Under a micro servo goes a floor that presses the motor up against a deck, carries the control board and lets the lead out without strain on its solder joints. From the middle of the base (z up, y toward the lead, mm), its rim meets a 23.0 × 12.4 case with 1.0 walls at z 5.3, whose ribs end at y -2.3 beyond x ±4.2 and whose columns round the screws are 3.24 across; the motor (10 can, flats 8 apart facing ±y, length slightly variable) ends at z 2.4 on y -6.3, with a 3.0 tail and with tags at x ±3.2 reaching z 1.3; the board, 10 × 11 × 0.8 with its rear corners cut off by 2.3, lies on z 5.3 from y -1.4 to 9.6. Three 1.2 cores leave side by side just under the rim, screws of 1.0 with heads 1.7 × 0.75 clamp upward at x ±4.8, y ±10.2 without standing below the base, and the yearly need is 200,000.

A shallow tray in ABS, injection moulded with 1.0 mm walls and floor, can do all three jobs without another piece.

The motor's length varies, so it is not held on hard faces. Three seats stop at z = 2.2 mm, clear of tail and tags, and each carries a pip 0.3 mm high on a 0.8 mm foot that crushes by whatever the motor is too long. Pips 0.2 mm high would end at z = 2.4 mm, just where a motor of nominal length ends: it would be touched but not pressed, and a shorter one would be loose. At 0.3 mm they end at z = 2.5 mm and press a nominal motor by 0.1 mm, so one that is less than 0.1 mm short is still pressed.

Ledges reach the rim and carry the board. Pegs 0.9 mm high rise from them, 0.2 mm off the board's ends and 0.1 mm off the walls and ribs of the case above, so they locate both. The rear pegs and their ledges sit at x ±2.7, which leaves 0.13 mm to the case's screw columns; 0.1 mm further out, only 0.03 mm would be left, which the scatter of moulding can use up.

The lead's notch is 3.8 mm wide but only 1.0 mm high. Closing the case squeezes the cores by 0.2 mm, and a pull ends there. Corner notches 0.9 mm deep keep the screw heads 0.15 mm inside the base.

The part in CadQuery (millimetres):

```python
"""Bottom cover. A shallow tray. It carries the motor and the board, and shuts the lead in its notch."""

import math
import cadquery as cq

CASE_L, CASE_W, CASE_R = 23.0, 12.4, 0.5
WALL, DRAFT, EDGE_R = 1.0, 0.5, 0.25
BOTTOM_H = 5.3
MIDDLE_H = 10.6
DECK_Z = BOTTOM_H + MIDDLE_H
SLOPE = math.tan(math.radians(DRAFT))
PILOT_PLAY, LEAD_IN = 0.1, 0.3
OUTPUT_Y, PIN_TO_OUTPUT, MOTOR_TO_PIN = 5.3, 6.0, 5.6
PIN_Y = OUTPUT_Y - PIN_TO_OUTPUT
MOTOR_Y = PIN_Y - MOTOR_TO_PIN
SCREW_X, SCREW_Y = 4.8, 10.2
SCREW_HOLE_D = 1.1
COLUMN_R, HEAD_NOTCH_R, HEAD_NOTCH_H = 1.7, 1.0, 0.9
RIB_T = 1.0
RIB_X = 4.2
PLINTH_R, MOTOR_SEAT_L = 2.4, 2.4
PEG_W, PEG_H, LEDGE_L, REAR_LEDGE_X = 0.7, 0.9, 1.2, 2.7  # the rear pegs clear the middle case's screw columns
PIP_D, PIP_H, PIP_R, PIP_CRUSH = 0.8, 0.3, 4.35, 0.1  # the crush is that under a motor of nominal length
MOTOR_D = 10.0
MOTOR_FLATS = 8.0
MOTOR_L = 12.5
MOTOR_Z = DECK_Z - WALL
BOARD_L = 11.0
BOARD_Y = 4.1
BOARD_PLAY = 0.2
CORE_D = 1.2
LEAD_NOTCH_W, LEAD_NOTCH_H = 3 * CORE_D + 0.2, CORE_D - 0.2  # the notch squeezes the lead, which relieves its solder joints
SIDES = (-1, 1)
SCREWS = [(a * SCREW_X, b * SCREW_Y) for b in SIDES for a in SIDES]
BOARD_FRONT, BOARD_REAR = BOARD_Y - BOARD_L / 2, BOARD_Y + BOARD_L / 2
MOTOR_BACK = MOTOR_Y + MOTOR_FLATS / 2


def level(z):
    return cq.Workplane("XY", origin=(0, 0, z))


def polar(radius, radians):
    return radius * math.cos(radians), radius * math.sin(radians)


def pair(x0, x1, y0, y1, z, height, taper=0):
    """A block between two x and two y, and its twin on the other side."""
    x, y = (x0 + x1) / 2, (y0 + y1) / 2
    return (
        level(z)
        .pushPoints([(side * x, y) for side in SIDES])
        .rect(x1 - x0, y1 - y0)
        .extrude(height, taper=taper)
    )


def column_outline():
    """The four screw columns, reaching into the walls and hollowed where the motor's can passes."""
    return (
        cq.Sketch()
        .push(SCREWS)
        .circle(COLUMN_R)
        .reset()
        .rect(CASE_W - WALL, CASE_L - WALL, mode="i")
        .push([(0, MOTOR_Y)])
        .circle(MOTOR_D / 2 + PILOT_PLAY, mode="s")
        .reset()
    )


inner_x, inner_y = CASE_W / 2 - WALL, CASE_L / 2 - WALL
seat_z, seat_y = MOTOR_Z - MOTOR_L + PIP_CRUSH - PIP_H, MOTOR_BACK - MOTOR_SEAT_L / 4
front_peg_y, rear_peg_y = BOARD_FRONT - BOARD_PLAY, BOARD_REAR + BOARD_PLAY

cover = (
    level(BOTTOM_H)
    .placeSketch(cq.Sketch().rect(CASE_W, CASE_L).vertices().fillet(CASE_R).reset())
    .extrude(-BOTTOM_H, taper=DRAFT)
    .faces("<Z")
    .edges()
    .fillet(EDGE_R)
)
pocket = (
    level(BOTTOM_H)
    .rect(2 * inner_x, 2 * inner_y)
    .extrude(WALL - BOTTOM_H, taper=DRAFT)
    .faces("<Z")
    .edges()
    .fillet(EDGE_R)
)
cover = cover.cut(pocket)

# Screw columns; two plinths and a middle rib are the motor's seats
columns = level(WALL).placeSketch(column_outline()).extrude(BOTTOM_H - WALL, taper=DRAFT)
seat_outline = (
    cq.Sketch()
    .push(SCREWS[:2])
    .circle(PLINTH_R)
    .reset()
    .rect(CASE_W - WALL, CASE_L - WALL, mode="i")
    .push([(0, seat_y)])
    .rect(MOTOR_SEAT_L, RIB_T)
    .reset()
)
seats = level(WALL).placeSketch(seat_outline).extrude(seat_z - WALL)
cover = cover.union(columns).union(seats)

# A pip on each seat is crushed by as much as the motor is too long for its room
pip_x, pip_y = polar(PIP_R, math.atan2(-SCREW_Y - MOTOR_Y, SCREW_X))
pip = cq.Solid.makeCone(PIP_D / 2, PIP_D / 2 - PIP_H, PIP_H)
cover = cover.union(
    level(seat_z)
    .pushPoints([(0, seat_y)] + [(side * pip_x, MOTOR_Y + pip_y) for side in SIDES])
    .eachpoint(lambda loc: pip.moved(loc), useLocalCoordinates=True)
)

# Ledges for the board, each with a peg that stops the board and pilots the middle case
ledges = [
    (RIB_X, inner_x + WALL / 2, MOTOR_BACK, front_peg_y + LEDGE_L),
    (REAR_LEDGE_X - RIB_T / 2, REAR_LEDGE_X + RIB_T / 2, rear_peg_y - LEDGE_L, inner_y + WALL / 2),
]
for ledge in ledges:
    cover = cover.union(pair(*ledge, WALL, BOTTOM_H - WALL, DRAFT))
pegs = [
    (inner_x - PILOT_PLAY - PEG_W, inner_x - PILOT_PLAY, MOTOR_BACK + PILOT_PLAY, front_peg_y),
    (REAR_LEDGE_X - PEG_W / 2, REAR_LEDGE_X + PEG_W / 2, rear_peg_y, inner_y - PILOT_PLAY),
]
lead_in_angle = math.degrees(math.atan(1 / 2))
for peg in pegs:
    cover = cover.union(pair(*peg, BOTTOM_H, PEG_H - LEAD_IN))
    cover = cover.union(pair(*peg, BOTTOM_H + PEG_H - LEAD_IN, LEAD_IN, lead_in_angle))

# Corner notches for the screw heads, the screws' holes and the lead's notch
notch_outline = (
    cq.Sketch()
    .rarray(2 * (SCREW_X + HEAD_NOTCH_R), 2 * (SCREW_Y + HEAD_NOTCH_R), 2, 2)
    .rect(4 * HEAD_NOTCH_R, 4 * HEAD_NOTCH_R)
    .reset()
    .vertices()
    .fillet(HEAD_NOTCH_R)
    .reset()
)
head_notches = level(0).placeSketch(notch_outline).extrude(HEAD_NOTCH_H)
screw_hole = cq.Solid.makeCone(SCREW_HOLE_D / 2, SCREW_HOLE_D / 2 + BOTTOM_H * SLOPE, BOTTOM_H)
screw_holes = level(0).pushPoints(SCREWS).eachpoint(lambda loc: screw_hole.moved(loc), useLocalCoordinates=True)
lead_notch = (
    level(BOTTOM_H - LEAD_NOTCH_H)
    .center(0, CASE_L / 2)
    .box(LEAD_NOTCH_W, 3 * WALL, LEAD_NOTCH_H, centered=(True, True, False))
)
cover = cover.cut(head_notches)
for hole in screw_holes.vals():
    cover = cover.cut(cq.Workplane(obj=hole))
cover = cover.cut(lead_notch)

result = cover
```
